Two backup battery cells lie side by side on a flat panel inside a robot's base, and must stay put in transport and when the arm jerks. Each is 14.5 mm in diameter, 50 mm long and weighs 19 g; their axes are 15.5 mm apart. A 3 mm sponge strip lies over them and should be squeezed to 2 mm. The panel has M4 threads 23.5 mm to each side of the pair's middle, with about 5 mm of usable depth. A fitter changes the cells every few years with a hand key. It is dry there. 300 a year.

The cells weigh 38 g together, so the clamp needs shape more than strength. A strip of 1 mm DC01 sheet, 12 mm wide, is cut flat and bent into a saddle with two feet; zinc keeps it from rusting.

The inside height is 14.5 + 2 = 16.5 mm. With the feet flat on the panel, the sponge is squeezed to just 2 mm, however hard the screws are tightened. The inside width is 31 mm against 30 mm over both cells, so they drop in with 0.5 mm at each side.

The bends have a 1 mm inside radius, equal to the sheet. Each foot reaches 12 mm out from its leg. The 4.5 mm holes sit 7 mm from the legs' outer faces, so a 7 mm screw head lies flat and clear of the bend.

The part in CadQuery (millimetres):

```python
"""Saddle clamp."""

import cadquery as cq


def both(spots):
    return [(way * u, v) for u, v in spots for way in (1, -1)]


CLEAR = {3: 3.4, 4: 4.5, 5: 5.5, 6: 6.6, 8: 9, 10: 11, 12: 13.5}
CELL = 14.5
CLAMP = (31, CELL + 2)
CLAMP_SHEET = 1
CLAMP_WIDTH = 12
CLAMP_FOOT = 12
SADDLES = {"Saddle clamp": CLAMP[1], "Tall saddle clamp": 21, "Upper arm saddle clamp": 18.5}
CLAMP_SCREWS = both([(CLAMP[0] / 2 + 8, 0)])
name = "Saddle clamp"

t, half, high = CLAMP_SHEET, CLAMP[0] / 2, SADDLES[name]
foot = half + t + CLAMP_FOOT
side = [(half, high), (half, 0), (foot, 0), (foot, t), (half + t, t), (half + t, high + t)]
part = (
    cq.Workplane("XZ")
    .polyline(side + [(-x, z) for x, z in side[::-1]])
    .close()
    .extrude(CLAMP_WIDTH / 2, both=True)
)
for corner, radius in ((side[0], t), (side[1], 2 * t), (side[4], t), (side[5], 2 * t)):
    right, left = [cq.selectors.NearestToPointSelector((x, 0, z)) for x, z in both([corner])]
    part = part.edges(right + left).fillet(radius)

screws = cq.Workplane("XY").pushPoints(CLAMP_SCREWS).circle(CLEAR[4] / 2).extrude(2 * t, both=True)
result = part.cut(screws)
```
